Design the lid for the electronics end of a small servo; 100,000 a year. Datum: the seam with the case, z up, x 0 at the case's centre, mm.

The case ends at z 0 with a 40.0×19.6 outline and 1 mm walls. Its bay is open from x −19 to 4.5, 17.6 wide. A board 15.2 wide runs from x −15.6 to 17.8 with its underside at z −3.7; its two corners at the +x end are cut off at 45° by 3.4, and chips hang 1.45 below it. The board is held from above only and mustn't drop. Its back lies on the motor and on two stays of the case at x −14, 5.4 to 7.5 either side of the middle; their pegs pass through notches in the board's corners at the −x end, 2.25 long and 1.35 wide, and reach down to z −4.2, and ribs tie the stays to the bay's walls from z 1.4 up. A 17 mm motor at x 10.4 ends at z −2.9.

Four 1.7 mm screws at (±17.9, ±7.7) clamp the case; their heads, 3.2 across and 1.4 high, bear at z −4.7. At the −x end a rubber cable boot is centred at z −1.5: neck 5.8×3.3, inner flange 7.2×4.2×1. It must be gripped against a pull on the lead. There is 9 mm of depth. Expect dust and −10 to 50 °C.

The chips set the depth. A cover 6 mm deep with a 0.8 mm floor would leave 1.5 mm under the board, only 0.05 mm more than the 1.45 mm parts. Four small ledges stop 0.15 mm below the board's edges, to catch it without pressing on it. At that depth they would come too late: a board that sinks would land on its chips 0.1 mm before it met the ledges. So base and floor lie 0.2 mm lower, for a cover 6.2 mm deep, with the screw seats left at z −4.7. That gives 1.7 mm under the board, and still 0.1 mm under the chips when it lies on the ledges.

It is moulded in glass-filled nylon, which stays stiff under the screw heads at these walls. The mould parts at the seam and everything inside draws the same way.

Two lips 1 mm high stand inside the bay's long walls with 0.1 mm play per side; they centre the cover across its width and cover the seam there against dust. Their inner edges are bevelled to pass over the board.

The boot's notch is 5.8 mm wide but 3.0 mm high, so closing the case squeezes the 3.3 mm neck onto the lead. Behind it is a pocket for the flange, which takes the pull. The corners are cut back for the screw heads, and the base is bevelled all round.

CAD program (FreeCAD, mm):

```python
"""Bottom cover. Here the seam, the brief's z 0, is at z 6; the underside of its base is at z -0.2."""

import math
import FreeCAD as App
import Part
from FreeCAD import Vector

CASE_L, CASE_W, CORNER_R = 40.4, 20.0, 1.2  # at the upper seam; fits the 41 x 20.5 cut-out of a standard servo bay
DRAFT = 0.5
LOWER_SEAM = 6.0
UPPER_SEAM = 26.4
LEAD_IN = 0.3
WALL = 1.0
INSIDE_R = 0.3
LIP_T, LIP_H, LIP_PLAY = 0.8, 1.0, 0.1  # the lips keep dust out
LEAN = (UPPER_SEAM - LOWER_SEAM) * math.tan(math.radians(DRAFT))
BASE_L, BASE_W = CASE_L - 2 * LEAN, CASE_W - 2 * LEAN
SCREW_X, SCREW_Y = 17.9, 7.7
SCREW_SEAT = 1.3
SCREW_CLEAR = 2.0
POST_R = 1.8
CORNERS = [(sx * SCREW_X, sy * SCREW_Y) for sx in (-1, 1) for sy in (-1, 1)]
LAST_CENTRES, CENTRES = 11.4, 9.2
OUTPUT_X = -10.2
CENTRE_X = OUTPUT_X + LAST_CENTRES
MOTOR_X = CENTRE_X + CENTRES
DECK_UNDER = 21.1
POCKET_R = 8.75
BAY_END = 4.5
BEVEL_W, BEVEL_H, RELIEF_R = 1.5, 2.5, 1.9
BASE_Z = -0.2
FLOOR = 0.6  # it clears the board's tallest chips, the gate drivers, even when the board lies on the ledges
LEDGE_XS, LEDGE_L, LEDGE_W, LEDGE_GAP = (-12.2, 14.0), 1.4, 0.8, 0.15  # they shut the board in under the stays and the motor
MOTOR_L = 18.0
BOARD_T = 0.8
BOARD_W = 15.2
BOARD_X1 = 17.8
BOARD_PLAY = 0.3
BOARD_TOP = DECK_UNDER - MOTOR_L  # its back lies on the motor's end cap and on the stays; the chips face the bottom cover
BOOT_Z = 4.5
NOTCH_W, NOTCH_H = 5.8, 3.0
BOOT_FLANGE = (7.2, 4.2, 1.0)  # wide, high, long


def rectangle(length, width, radius, z, x=0, y=0):
    """A level rectangle centred on x, y; its corners are rounded unless the radius is 0."""
    a, b = length / 2, width / 2
    if radius == 0:
        points = [Vector(x + sx * a, y + sy * b, z) for sx, sy in ((-1, -1), (1, -1), (1, 1), (-1, 1))]
        return Part.makePolygon(points + points[:1])
    c, d = a - radius, b - radius
    up = Vector(0, 0, 1)
    return Part.Wire([
        Part.makeLine(Vector(x - c, y - b, z), Vector(x + c, y - b, z)),
        Part.makeCircle(radius, Vector(x + c, y - d, z), up, 270, 360),
        Part.makeLine(Vector(x + a, y - d, z), Vector(x + a, y + d, z)),
        Part.makeCircle(radius, Vector(x + c, y + d, z), up, 0, 90),
        Part.makeLine(Vector(x + c, y + b, z), Vector(x - c, y + b, z)),
        Part.makeCircle(radius, Vector(x - c, y + d, z), up, 90, 180),
        Part.makeLine(Vector(x - a, y + d, z), Vector(x - a, y - d, z)),
        Part.makeCircle(radius, Vector(x - c, y - d, z), up, 180, 270),
    ])


def block(length, width, radius, z, height, taper=0, x=0, y=0):
    """A rectangular block on height z; it narrows upwards by the taper, or widens if that is negative."""
    base = rectangle(length, width, radius, z, x, y)
    if taper == 0:
        return Part.Face(base).extrude(Vector(0, 0, height))
    inset = height * math.tan(math.radians(taper))
    top_r = radius - inset if radius else 0
    top = rectangle(length - 2 * inset, width - 2 * inset, top_r, z + height, x, y)
    return Part.makeLoft([base, top], True, True)


def corner_posts(radius, z, height, taper=0):
    """The four corners of the case, each rounded about its screw."""
    size = 4 * radius
    return [
        block(size, size, radius, z, height, taper, x + math.copysign(radius, x), y + math.copysign(radius, y))
        for x, y in CORNERS
    ]


lip_w, ledge_top = BASE_W - 2 * (WALL + LIP_PLAY), BOARD_TOP - BOARD_T - LEDGE_GAP
room_l, room_w = 2 * (BOARD_X1 + BOARD_PLAY), lip_w - 2 * LIP_T

# Bevel round the base, and reliefs for the screw heads
sections = []
for z, inset in (
    (BASE_Z, BEVEL_W),
    (BEVEL_H, (LOWER_SEAM - BEVEL_H) * math.tan(math.radians(DRAFT))),
    (LOWER_SEAM, 0),
):
    sections.append(rectangle(BASE_L - 2 * inset, BASE_W - 2 * inset, max(CORNER_R - inset, 0.6), z))
cover = Part.makeLoft(sections, True, True)
for relief in corner_posts(RELIEF_R, BASE_Z, SCREW_SEAT - BASE_Z):
    cover = cover.cut(relief)

# Lips that centre it in the middle case
lips = Part.makeBox(
    SCREW_X + BAY_END - POST_R - 0.9, lip_w, LIP_H, Vector(POST_R + 0.5 - SCREW_X, -lip_w / 2, LOWER_SEAM)
)
lips = lips.makeChamfer(LEAD_IN, [e for e in lips.Edges if e.BoundBox.ZMin > LOWER_SEAM + LIP_H - 0.001])
cover = cover.fuse(lips).removeSplitter()

# Room for the board, with four ledges, and for the motor's end
room = block(room_l, room_w, 0, FLOOR, ledge_top - FLOOR)
for post in corner_posts(RELIEF_R + WALL, FLOOR, ledge_top - FLOOR):
    room = room.cut(post)
for x in LEDGE_XS:
    for side in (-1, 1):
        room = room.cut(block(LEDGE_L, 2 * LEDGE_W, 0, FLOOR, ledge_top - FLOOR, x=x, y=side * room_w / 2))
room = room.makeFillet(
    INSIDE_R, [e for e in room.Edges if e.BoundBox.ZMax < FLOOR + 0.001 and e.Length > BOARD_W]
)
cover = cover.cut(room)
upper_room = block(room_l, room_w, 0, ledge_top, LOWER_SEAM, -DRAFT)
for post in corner_posts(POST_R + 0.1, ledge_top, LOWER_SEAM, DRAFT):
    upper_room = upper_room.cut(post)
cover = cover.cut(upper_room)
cover = cover.cut(block(room_l, room_w, 0, LOWER_SEAM + LIP_H - LEAD_IN, LEAD_IN, -45))  # leads the lips over the board
cover = cover.cut(Part.makeCylinder(POCKET_R, LOWER_SEAM, Vector(MOTOR_X, 0, BOARD_TOP - 0.2)))
for x, y in CORNERS:
    cover = cover.cut(Part.makeCylinder(SCREW_CLEAR / 2, LOWER_SEAM, Vector(x, y, SCREW_SEAT)))

# Notch for the boot, with room for its flange behind the wall
cover = cover.cut(block(4 * WALL, NOTCH_W, 0, LOWER_SEAM - NOTCH_H, NOTCH_H, x=-BASE_L / 2))
cover = cover.cut(
    block(
        3 * WALL,
        BOOT_FLANGE[0] + 0.4,
        0,
        BOOT_Z - BOOT_FLANGE[1] / 2 - 0.2,
        LOWER_SEAM,
        -DRAFT,
        x=WALL - BASE_L / 2 + 1.5 * WALL,
    )
)

result = cover.removeSplitter()
Part.show(result)
```
